Two slide switches, for power and sound, are worked from the underside of a small toy robot. This board carries them with their levers pointing down, and joins them to the main board by a three-core lead that is soldered in.

Requirements, in mm from the centre of the first switch:

- Second switch at (13, 0).
- Each switch has three contacts in a row along x, 2.5 apart, for holes of 1.0, and two frame legs 10 apart, for holes of 1.3. The body is 10.6 × 5.8.
- Two posts, 4.4 across, carry the board at (0, 7.6) and (13, −7.6); their screws are 2.2, with heads of 4.
- Free room: x from −8.5 to 24, y from −12 to 16, and 8 above the board's underside.
- A finger slides each lever with about 2 N.
- Dry indoor use; 20,000 boards a year.

The posts lie on a diagonal, one beside each switch, so two screws are enough to hold the board against a finger's 2 N. I use 1.6 mm FR4, etched, drilled and cut to a plain rectangle of 27.2 × 22 mm with corners of 1.5. It reaches 7.1 beyond each switch centre along x and 11 to either side, which covers both posts and stays inside the free room.

The screw holes are 2.4 for the 2.2 screws. The switches' legs get holes of 1.3 and take the finger's push, so the contacts in their holes of 1.0 don't carry it alone.

The lead goes into three holes of 0.8, 2 mm apart, centred at (11.3, 7). That spot is free of switch bodies and screw heads.

The model, in CadQuery:

```python
"""Switch board, with its underside at z = 0. The first switch, from which the brief measures, is centred at (-3.3, -2) here."""

import cadquery as cq

SWITCHES_AT = [(-3.3, -2), (9.7, -2)]
BOARD_T, BOARD_HOLE = 1.6, 2.4
SWITCH_PITCH, SWITCH_LEGS, SWITCH_HOLES = 2.5, 10, (1, 1.3)
SWITCH_BOARD = [(16.8, 9), (-10.4, 9), (-10.4, -13), (16.8, -13)]
SWITCH_SCREWS, SWITCH_LEAD_AT = [(SWITCHES_AT[0][0], 5.6), (SWITCHES_AT[1][0], -9.6)], (8, 5)
PLUG_PITCH = 2
WIRE_HOLE = 0.8


def switch_pins():
    """x, y and hole of the three contacts, and of the frame's two legs."""
    return [(k * SWITCH_PITCH, 0, SWITCH_HOLES[0]) for k in (-1, 0, 1)] + [(side * SWITCH_LEGS / 2, 0, SWITCH_HOLES[1]) for side in (1, -1)]


def wire_pins():
    """x, y and hole for the three cores of a lead that is soldered in."""
    return [(0, k * PLUG_PITCH, WIRE_HOLE) for k in (-1, 0, 1)]


def shifted(pins, *places):
    return [(at[0] + x, at[1] + y, hole) for at in places for x, y, hole in pins]


corners = SWITCH_BOARD
screws = SWITCH_SCREWS
radius = 1.5
pins = shifted(switch_pins(), *SWITCHES_AT) + shifted(wire_pins(), SWITCH_LEAD_AT)
thickness = BOARD_T

laminate = (
    cq.Workplane("XY")
    .polyline(corners)
    .close()
    .extrude(thickness)
    .edges("|Z")
    .fillet(radius)
    .faces(">Z")
    .workplane(origin=(0, 0, 0))
    .pushPoints(screws)
    .hole(BOARD_HOLE)
)
for x, y, d in pins:
    laminate = laminate.pushPoints([(x, y)]).hole(d)

result = laminate
```
